A battery module's white-painted aluminium housing, 297 wide and 231 high with 5 mm corners, needs its left end sealed to IP55 against a 3 mm sponge gasket that works at 25 to 40% squeeze, and the closure must also earth the housing. Seen from outside, from mid-width (x) and 2 mm below the housing (y), it is held by M5 screws at x = ±139.5 (y = 11, 117.5, 224) and x = ±75 (y = 11, 224), the upper pair also holding a lifting handle whose pull presses 0.5 kN inward on ribs at x = ±75, y = 209; it takes two M5 screws, driven from outside on sealing washers into the cell tray, at x = ±107, y = 30, a relief valve with M40 thread at x = -110, y = 165, and four M4 cover standoffs with 7.2 mm seats at x = ±128, y = 22.5 and 212.5. Inside pressure reaches 10 kPa and shaking puts 530 N on the tray screws; make 250,000 a year.

Everything here can be formed in one progressive die, so the plate is 1.5 mm galvanised DX51D, 1 mm inside the housing's edge all round.

A collar 2 mm deep is drawn round each of the ten housing screws. It bottoms on the aluminium and stops the 3 mm gasket at 2 mm, a 33% squeeze however hard the screw is driven. The collars' bare zinc also makes the earth contact, so the housing's ends must be kept free of paint where the collars land.

At 10 kPa the plate is pushed with 0.01 x 295 x 229 = 676 N, or 68 N a screw. Two beads, 180 mm long and 2 mm high, stiffen the open middle.

Under the handle, two dimples 2 mm deep end in 6 mm flats that meet the housing's ribs. The handle's pull therefore goes into metal and not into the sponge. The valve gets a plain 40.3 mm hole. The tray's pull bends the plate between its collars, which is the place to watch in test.

CAD program (CadQuery, mm):

```python
"""Vent plate."""

import cadquery as cq

PITCH = 233
GAP = 2  # the dark seam between two units
CLEAR = {3: 3.4, 4: 4.5, 5: 5.5, 6: 6.6, 8: 9, 10: 11}  # clearance holes
STANDOFF_HOLE = {3: 4.2, 4: 7.2}
SHELL_D = 297
SHELL_R = 5
PORT_IN, PORT_Y, PORT_BOSS = 9, 75, 11  # screw ports; the two on the floor are the tray's rails
HEEL_DROP = 24
HEEL_D = 6
COVER_SCREW_IN = 20.5
SPONGE_SET = 2
PLATE_T = 1.5
PLATE_IN = 1
GASKET_STOP = CLEAR[5] + PLATE_T  # a collar round each screw sets the gasket's squeeze and earths the shell
BEAD, BEAD_H, BEADS = (180, 8, 3), 2, [(0, 85), (0, 130)]  # they stiffen a module's plates
VALVE_AT, VALVE_HOLE = (-110, 165), 40.3  # gland hole M40, at the end of the free channel behind a module's cells
TRAY_T = 1.5
STOP_Y = 107
STOP_SCREW = 12
RAIL_Z = GAP + PORT_IN + PORT_BOSS / 2
TRAY_Z = RAIL_Z + TRAY_T


def pair(x, y=0):
    return [(-x, y), (x, y)]


def screw_ports(height):
    """Ports in the corners, the floor and the roof of a shell, and half way up a module's walls."""
    side, low, high = SHELL_D / 2 - PORT_IN, GAP + PORT_IN, height - PORT_IN
    walls = pair(side, low) + pair(side, high) + pair(side, (low + high) / 2)
    return walls + pair(PORT_Y, low) + pair(PORT_Y, high)


def cover_screws(height):
    side = SHELL_D / 2 - COVER_SCREW_IN
    return pair(side, GAP + COVER_SCREW_IN) + pair(side, height - COVER_SCREW_IN)


HEELS = pair(PORT_Y, PITCH - HEEL_DROP)

plate = (
    cq.Workplane("XY", origin=(0, (PITCH + GAP) / 2, 0))
    .rect(SHELL_D - 2 * PLATE_IN, PITCH - GAP - 2 * PLATE_IN)
    .extrude(PLATE_T)
    .edges("|Z")
    .fillet(SHELL_R - PLATE_IN)
)
collars = cq.Workplane("XY").pushPoints(screw_ports(PITCH)).circle(GASKET_STOP / 2).extrude(-SPONGE_SET)
plate = plate.union(collars)

# beads rise from the plate, and are hollow behind
bead_w, bead_h, bead_r = BEAD
bead_outline = (
    cq.Sketch()
    .rect(bead_w + 2 * BEAD_H, bead_h + 2 * BEAD_H)
    .vertices()
    .fillet(bead_r + BEAD_H)
)
bead = cq.Workplane("XY").placeSketch(bead_outline).extrude(BEAD_H, taper=45)
for x, y in BEADS:
    plate = plate.union(bead.translate((x, y, PLATE_T))).cut(bead.translate((x, y, 0)))

# heels are pressed the other way
heels = cq.Workplane("XY").pushPoints(HEELS).circle(HEEL_D / 2 + SPONGE_SET).extrude(-SPONGE_SET, taper=45)
plate = plate.union(heels).cut(heels.translate((0, 0, PLATE_T)))

holes = (
    cq.Workplane("XY", origin=(0, 0, -SPONGE_SET))
    .pushPoints(screw_ports(PITCH) + pair(STOP_Y, TRAY_Z + STOP_SCREW))
    .circle(CLEAR[5] / 2)
    .pushPoints(cover_screws(PITCH))
    .circle(STANDOFF_HOLE[4] / 2)
    .pushPoints([VALVE_AT])
    .circle(VALVE_HOLE / 2)
    .extrude(SPONGE_SET + PLATE_T)
)

result = plate.cut(holes)
```
